Behind two rounded corners of a robot base, something must carry the emergency stop's pocket and hold the edges of the covers. Heights are from the floor plate's top; distances back are from the centre of the corner's 50 mm arc.

- The deck's underside is at 216 mm.
- Covers are 1.5 mm thick, their outer faces 50 mm from the arc's centre.
- M4 cover screws on the end face: 60 mm back at 26 and 182 mm high, 84 mm back at 44 and 191 mm. On the side face: 54 mm back at 26 mm.
- The pocket's flat back lies across the diagonal, 29.5 mm from the arc's centre. Its 2.9 mm screws are at 90 and 182 mm.
- The button's nut, 28 mm across flats, is tightened through the part at 136 mm.
- A door's lock cam hooks behind the part 68 to 78 mm back, at 68 mm high. Its face is 5.5 mm behind the cover's outer face.
- Hard slaps on the button; 100 a year.

The covers want support on two faces at right angles, and the pocket wants a flat across the diagonal. One sheet with two 45-degree bends gives all three, and its angled section is stiff when someone hits the button.

The lock cam sets the gauge: 5.5 mm less the 1.5 mm cover leaves 4 mm. That is also enough for M4 threads straight in the sheet, nearly six turns, so no weld nuts are needed. The wings run 83 mm back along the side and 92 mm along the end, which covers the farthest screw and gives the cam an edge to hook behind.

A 40 mm hole lets the nut and a socket spanner through, as the nut measures 32 mm over its corners. Two 3.4 mm holes take the pocket's screws. The post is S235, laser cut and bent, fills the height from floor to deck and is welded to the floor.

CAD program (CadQuery, mm):

```python
"""Stop post. Bent flat across the corner, where it backs the pocket; the stop button's nut and its socket spanner pass through it.
The origin is on the ground under the middle of the base, x toward the end face and y toward the side face:
the arc's centre is at x 550, y 250, and the floor plate's top at z 28."""

import math
import cadquery as cq

CLEAR = {2: 2.4, 3: 3.4, 4: 4.5, 5: 5.5, 6: 6.6, 8: 9, 10: 11, 12: 12.5}
HALF_L, HALF_W, CORNER, SKIN = 600, 300, 50, 1.5
ARC_X, ARC_Y = HALF_L - CORNER, HALF_W - CORNER
FLOOR_Z, FLOOR_T = 24, 4
DECK_TOP, DECK_T = 248, 4
FLOOR_TOP, DECK_Z = FLOOR_Z + FLOOR_T, DECK_TOP - DECK_T
POST_T, POST_X, POST_Y = 4, 467, 158
PANEL_SCREWS = [(166, 72), (166, 219)]
COVER_END_SCREWS, COVER_SIDE_SCREW = [(190, 54), (190, 210)], (496, 54)
STOP_Z = 164
POCKET_H = 80
POCKET_FLOOR = 34.5
POCKET_T = 5
POCKET_LEDGE = 12
STOP_NUT_ROOM = 40
POCKET_SCREWS = [(0, s * (POCKET_H + POCKET_LEDGE) / 2) for s in (-1, 1)]


def corners(face, wall):
    """The two points where the flat across the corner meets the end wall and the side wall."""
    corner = math.sqrt(2) * face - wall
    return [(ARC_X + wall, ARC_Y + corner), (ARC_X + corner, ARC_Y + wall)]


def upright(points):
    """Selects the upright edges at two points of the profile."""
    a, b = [cq.selectors.NearestToPointSelector((x, y, (FLOOR_TOP + DECK_Z) / 2)) for x, y in points]
    return a + b


face, wall, bend = POCKET_FLOOR - POCKET_T, CORNER - SKIN, 2.25 * POST_T
outer, inner = corners(face, wall), corners(face - POST_T, wall - POST_T)
profile = [
    (ARC_X + wall, POST_Y),
    *outer,
    (POST_X, ARC_Y + wall),
    (POST_X, ARC_Y + wall - POST_T),
    *reversed(inner),
    (ARC_X + wall - POST_T, POST_Y),
]
post = (
    cq.Workplane("XY", origin=(0, 0, FLOOR_TOP))
    .polyline(profile)
    .close()
    .extrude(DECK_Z - FLOOR_TOP)
    .edges(upright(outer))
    .fillet(bend)
    .edges(upright(inner))
    .fillet(bend - POST_T)
)

# z runs out along the corner's diagonal from the middle of its arc.
stop_plane = cq.Plane(origin=(ARC_X, ARC_Y, STOP_Z), xDir=(-1, 1, 0), normal=(1, 1, 0))
stop_face = cq.Workplane(stop_plane).workplane(offset=face)
end_face = cq.Workplane("YZ", origin=(HALF_L, 0, 0))
side_face = cq.Workplane("ZX", origin=(COVER_SIDE_SCREW[0], HALF_W, COVER_SIDE_SCREW[1]))

post = post.copyWorkplane(stop_face).pushPoints([(0, 0)]).hole(STOP_NUT_ROOM, POST_T)
post = post.copyWorkplane(stop_face).pushPoints(POCKET_SCREWS).hole(CLEAR[3], POST_T)
post = post.copyWorkplane(end_face).pushPoints(COVER_END_SCREWS + PANEL_SCREWS).hole(4, 10)
post = post.copyWorkplane(side_face).pushPoints([(0, 0)]).hole(4, 10)

result = post
```
